Air pressure pushes an actuator's shaft down with up to 260 N, and a steel shim under its circlip passes that force to the aluminium housing. A ring is needed between shim and housing, so that the shaft can turn 90 degrees without metal rubbing on metal, 500,000 times. It lies in a recess 25.4 mm across and 1.2 mm deep in the housing's top, round a 17.95 mm shaft. The shim is 25 mm across and must clear the top face by at least 0.2 mm; the circlip's groove will be cut to suit the ring. The actuator stands in damp plants at -20 to 80 °C, and 10,000 are built a year.

The pressure is low, 260 N on about 225 mm² or 1.2 MPa, so a plain acetal moulding is enough. It is 1.5 mm thick and stands 0.3 mm out of the recess, which keeps the shim off the housing. The 18.4 mm bore clears the shaft, and the 25 mm outside matches the shim.

The rim has only 0.2 mm of room in its recess, too little for the stub that a gate leaves. A flat, 0.6 mm deep, is therefore cut into one side of the rim, and the ring is fed there. The stub then has 0.8 mm to the wall and stays hidden under the shim, and both running faces remain clean.

The model, in CadQuery:

```python
"""Outer thrust ring."""

import cadquery as cq

RING_BORE_D = 18.4
OUTER_RING_T = 1.5
GATE_FLAT_H = 0.6  # a flat on the outer ring's rim, under the shim, keeps the gate's vestige off the wall of the recess
SHIM_D = 25


def ring(outer_d, inner_d, height):
    return cq.Workplane("XY").circle(outer_d / 2).circle(inner_d / 2).extrude(height)


gate_flat = (
    cq.Workplane("XY")
    .box(SHIM_D, SHIM_D, OUTER_RING_T, centered=(True, False, False))
    .translate((0, SHIM_D / 2 - GATE_FLAT_H, 0))
)

thrust = ring(SHIM_D, RING_BORE_D, OUTER_RING_T).cut(gate_flat)

result = thrust
```
